- Ties a lower rear corner of a cabinet's shell to its stand. The two pass doorways separately and are joined on site.
- The shell rests on the stand, with their side faces flush. Datum: the joint line on that side, 16 mm forward of the cabinet's back.
- Shell: two M5 studs, 8 mm long, 15 and 40 mm above the datum.
- Stand: two M6 threads, 22 and 50 mm below the datum.
- Room: nothing may pass the cabinet's back, which stands against a wall.
- Load: the weight passes straight into the stand. Allow for a lean of 1° to any side, with all of it on one tie: 2970 N × sin 1° = 52 N.
- Wiped with 70% ethanol, sometimes bleach.
- 4,000 a year.

With both faces flush, a flat plate across the joint does the work and needs no fold. It is laser cut from 3 mm 304 sheet and tumbled, so its edges are safe to wipe over.

The worst push is sideways, across the plate's thickness. It acts at the lower stud, 37 mm above the upper M6 bolt, where the hole leaves 19.4 mm of width: 52 × 37 / (19.4 × 3² / 6) = 66 MPa. At 1.5 mm thickness this would be 264 MPa, above the yield strength of ordinary 304, about 205 MPa.

The plate is 26 mm wide, so its rear edge stays 3 mm inside the cabinet's back. It is 122 mm high, which leaves 16 mm beyond the outermost hole centres. Holes of 5.5 and 6.6 mm let shell and stand sit slightly off each other when they are joined on site. The corners have a 4 mm radius.

The model, in build123d:

```python
"""Tie plate."""

from build123d import *

T_FRAME = 3
M5 = 5.5
M6 = 6.6
TIE_STUDS = (15, 40)
TIE_BOLTS = (-22, -50)
CUT = Mode.SUBTRACT


def patch(x0, y0, x1, y1, mode=Mode.ADD):
    """Sketches a rectangle between two corners."""
    with Locations(((x0 + x1) / 2, (y0 + y1) / 2)):
        Rectangle(abs(x1 - x0), abs(y1 - y0), mode=mode)


def circles(d, places, mode=Mode.ADD):
    with Locations(*places):
        Circle(d / 2, mode=mode)


with BuildPart() as plate:
    with BuildSketch(Plane.YZ):
        patch(-13, TIE_BOLTS[1] - 16, 13, TIE_STUDS[1] + 16)
        fillet(vertices(), 4)
        circles(M5, [(0, z) for z in TIE_STUDS], CUT)
        circles(M6, [(0, z) for z in TIE_BOLTS], CUT)
    extrude(amount=T_FRAME)

result = plate.part
```
